A biplane's lower wings meet in the belly. Their two rear spars need a member that carries the bending from one to the other, so that the fuselage frame takes only lift.

- Both wings rise 4.5° outward. All bolts lie on a line along each wing, which meets the centreline 98 mm above the belly. Places along it count from 2.6 mm beyond the centreline, on the other wing's side.
- Frame: M16 bolts at 440 and 540 mm along that line, each side.
- Spars: 16 mm close-tolerance bolts at 700, 738, 1,350 and 1,400, each side, through a 4 mm web.
- 30 mm of depth, fore and aft, is free between frame and spar webs.
- Inside the wings the spar caps leave 58 mm above the bolt line and 66 below.
- Worst case, 3.4 g: 19 kN m through the middle.
- Six a year.

Any joint at the centreline would sit where the bending is greatest, so this is one piece from wing to wing: a shallow vee about 2.86 m long. I use the full 30 mm between frame and spars, in 7075-T6 plate.

It is 106 mm deep through the fuselage. Beyond the inner spar bolts it tapers to 60 mm at the tips, since the spar takes over the moment between its two bolt groups. These are 656 mm apart, so 19 kN m becomes a couple of about 29 kN.

Two windows, 350 x 42 mm, save weight near the neutral line. Beside them the stress is 19 × 10⁶ × 53/(2.79 × 10⁶) = 360 MPa, below the plate's yield.

The outline and windows are cut by waterjet and their edges smoothed: plasma would soften 7075 and leave fine cracks along the edges, where the stress is greatest. The holes are drilled, and those for the spars are reamed to 16.05 mm in the jig that the spars share, so every bolt bears.

The model, in CadQuery:

```python
"""Lower rear beam. x runs along the span from the centreline, y through the plate from its middle, and z up from 65 mm above the belly."""

import math
import cadquery as cq

SKIN = 1.2
BOND = 0.06  # glue line
REAR_SPAR_FRAME_X = -990
SECTION = ((1130, 146), (1130, 0), (190, 0), (80, 12), (18, 31), (-4, 63), (28, 112), (90, 155), (190, 196), (340, 226), (560, 230), (820, 207), (1080, 165), (1260, 123))
CHORD, NOSE_HEIGHT, COVE_RADIUS, DIHEDRAL = 1680, 62, 12, 4.5
CHORD_ANGLE = math.degrees(math.atan(NOSE_HEIGHT / CHORD))
WING_X, WING_SCALE, INCIDENCE = -170, 0.8, 5 - CHORD_ANGLE
ROOT_BOLTS = ((700, 738), (1350, 1400))
SPAR_WEB = 4
BEAM_GAUGE, BEAM_FRAME_BOLTS, BEAM_WINDOW = 30, (440, 540), (30, 380)
FRAME_HOLE, ROOT_HOLE = 16.5, 16.05
UP = cq.Vector(0, 0, 1)


def sin(degrees):
    return math.sin(math.radians(degrees))


def cos(degrees):
    return math.cos(math.radians(degrees))


def turn_of(into, out):
    return math.atan2(into.cross(out).z, into.dot(out))


def legs(line):
    """The straights and arcs of a line, as (start, end, centre)."""
    points = [cq.Vector(corner[:2]) for corner in line]
    start, found = points[0], []
    for a, b, c, corner in zip(points, points[1:], points[2:], line[1:]):
        into, out, radius = (b - a).normalized(), (c - b).normalized(), sum(corner[2:])
        turn = turn_of(into, out)
        reach = radius * abs(math.tan(turn / 2))
        bend = b - into * reach
        found.append((start, bend, None))
        start = b + out * reach
        found.append((bend, start, bend + UP.cross(into) * math.copysign(radius, turn)))
    return [leg for leg in (*found, (start, points[-1], None)) if (leg[1] - leg[0]).Length > 1e-4]


def beside(line, distance):
    """The same line, so far to its left."""
    points = [cq.Vector(corner[:2]) for corner in line]
    ways = [(b - a).normalized() for a, b in zip(points, points[1:])]
    moved = []
    for corner, point, into, out in zip(line, points, ways[:1] + ways, ways + ways[-1:]):
        point = point + UP.cross(into + out) * (distance / (1 + into.dot(out)))
        radius = sum(corner[2:])
        moved.append((point.x, point.y, radius and radius - distance * math.copysign(1, turn_of(into, out))))
    return tuple(moved)


def level(line, u):
    """The height at u of a line that runs toward +u."""
    pieces = legs(line)
    start, end, centre = next((leg for leg in pieces if u <= leg[1].x), pieces[-1])
    if centre is None:
        return start.y + (end.y - start.y) * (u - start.x) / (end.x - start.x)
    return centre.y + math.copysign(math.sqrt((start - centre).Length ** 2 - (u - centre.x) ** 2), start.y - centre.y)


def faired(points):
    """Each corner gets the largest whole radius that leaves a short flat between the bends."""
    spots, corners = [cq.Vector(point) for point in points], []
    for point, a, b, c in zip(points[1:], spots, spots[1:], spots[2:]):
        reach = min((b - a).Length - 2, (c - b).Length - 2) / 2
        corners.append((*point, math.floor(reach / abs(math.tan(turn_of(b - a, c - b) / 2)))))
    return (points[0], *corners, points[-1])


def pitched(line, angle):
    return tuple((u * cos(angle) - v * sin(angle), u * sin(angle) + v * cos(angle), *radius) for u, v, *radius in line)


def outline(corners):
    """The closed wire round a row of rounded corners, in the plane of x and z."""
    pieces = legs((corners[-1], *corners, corners[0]))[1:-1]
    wire = cq.Workplane("XZ").moveTo(pieces[0][0].x, pieces[0][0].y)
    for start, end, centre in pieces:
        if centre is None:
            wire = wire.lineTo(end.x, end.y)
        else:
            crest = centre + ((start + end) * 0.5 - centre).normalized() * (start - centre).Length
            wire = wire.threePointArc((crest.x, crest.y), (end.x, end.y))
    return wire.close()


def wing_line():
    """The outside of a wing: down the cove, forward, round the nose and back along the top."""
    line = faired(tuple((-behind * WING_SCALE, height * WING_SCALE) for behind, height in SECTION))
    return pitched((line[0], (*line[1][:2], COVE_RADIUS), *line[2:]), INCIDENCE)


def wing_room(x):
    """Bottom and top of the room inside the skins."""
    line = beside(wing_line(), SKIN + BOND)
    return level((line[1][:2], *line[2:5], line[5][:2]), x), level((*line[:5:-1], line[5][:2]), x)


def port(points):
    """Points along the port arm, raised to the spar's middle and turned by the dihedral."""
    return pitched(tuple((span, middle + height, *radius) for span, height, *radius in points), DIHEDRAL)


def twin(points):
    return tuple((-u, *rest) for u, *rest in points[::-1])


# The middle of the spar's web: the beam lies between it and its frame.
spar_x = REAR_SPAR_FRAME_X + BEAM_GAUGE + SPAR_WEB / 2 - WING_X
bottom, top = wing_room(spar_x)
middle = (bottom + top) / 2
inner, outer = ROOT_BOLTS
half, end = math.floor((top - bottom) / 2) - 18, outer[-1] + 32

arm = port(((inner[-1] + 60, -half, 300), (end, -30, 20), (end, 30, 20), (inner[-1] + 60, half, 300)))
keel, crown = ((0, (middle + way * half) / cos(DIHEDRAL), 300) for way in (-1, 1))
low, high = -0.4 * half, 0.4 * half
window = port((
    (BEAM_WINDOW[0], low, 18), (BEAM_WINDOW[1], low, 18),
    (BEAM_WINDOW[1], high, 18), (BEAM_WINDOW[0], high, 18),
))

beam = outline((keel, *arm, crown, *twin(arm))).extrude(BEAM_GAUGE / 2, both=True)

for corners in (window, twin(window)):
    beam = beam.cut(outline(corners).extrude(BEAM_GAUGE, both=True))

for spans, diameter in ((BEAM_FRAME_BOLTS, FRAME_HOLE), (inner + outer, ROOT_HOLE)):
    places = port(tuple((span, 0) for span in spans))
    beam = beam.cut(
        cq.Workplane("XZ")
        .pushPoints([*places, *twin(places)])
        .circle(diameter / 2)
        .extrude(BEAM_GAUGE, both=True)
    )

result = beam
```
